Six leads leave a drone's motor pod through its hollow arm tube. The pod must be closed to water at that point. Take the tube's end face as the datum.
- The tube is 30 mm across; a sleeve inside it has a 25.3 mm bore, free for at least 30 mm.
- The pod's two halves close round a 30 mm socket. It continues 3 mm past the tube's end, then narrows in a curve, over 3 mm more, to a 28 mm opening. The seam's sealing cord ends on each side of the socket, 0.8 mm before the tube's end and 15.1 mm from the axis, and must meet this part.
- Four supply leads, 4 mm across, lie 3.6 mm to either side of the axis and 4.5 mm above and below it. Two signal leads, 2.4 mm across, lie on the middle plane, 7.4 mm to either side.
- The leads are threaded before their plugs are fitted, and must not slide afterwards.
- Vibration, rain, a warm pod.
- 500 a year.

Two leaks have to be shut, round the leads and round the tube's end, and one soft piece can do both. Silicone keeps its spring in a warm pod, and a simple pressed mould, parted at the back face, suits 500 a year.

The flange fills the 3 mm between the start of that curve and the tube. It is 31 mm across in a 30 mm socket, so the pod's halves squeeze it all round as they close, and the seam cord's ends bear on it.

Behind it a plug, 25.8 mm across, goes 5 mm into the 25.3 mm sleeve. It holds the piece on the tube while the pod is open; a 0.6 mm chamfer helps it in.

Each hole is 0.3 mm smaller than its lead, 3.7 and 2.1 mm, and 8 mm long through flange and plug together. That seals the lead and grips it against sliding.

CAD program (CadQuery, mm):

```python
"""Bung. The pod's halves squeeze its flange, which seals the pod.
z = 0 is the flange's face toward the pod, and the tube's end face is at z = 3; +z runs into the tube, and y is up."""

import cadquery as cq

SOCKET_X = 49
TUBE_START = 52
XT60_PITCH = 7.2
SUPPLY_LEAD_D = 4
SIGNAL_LEAD_D = 2.4
RUN_Z, RUN_SIGNAL_Y = 4.5, 7.4  # the supply pairs and the signal leads in the tube
BUNG_FLANGE_D, BUNG_FLANGE_T, BUNG_D, BUNG_L, BUNG_EDGE, BUNG_GRIP = 31, TUBE_START - SOCKET_X, 25.8, 8, 0.6, 0.3

stopper = (
    cq.Workplane("XY")
    .circle(BUNG_FLANGE_D / 2)
    .extrude(BUNG_FLANGE_T)
    .faces(">Z")
    .workplane()
    .circle(BUNG_D / 2)
    .extrude(BUNG_L - BUNG_FLANGE_T)
    .faces(">Z")
    .edges()
    .chamfer(BUNG_EDGE)
)
stopper = (
    stopper.faces(">Z")
    .workplane(origin=(0, 0, 0))
    .rarray(XT60_PITCH, 2 * RUN_Z, 2, 2)
    .hole(SUPPLY_LEAD_D - BUNG_GRIP)
    .faces(">Z")
    .workplane(origin=(0, 0, 0))
    .pushPoints([(-RUN_SIGNAL_Y, 0), (RUN_SIGNAL_Y, 0)])
    .hole(SIGNAL_LEAD_D - BUNG_GRIP)
)

result = stopper
```
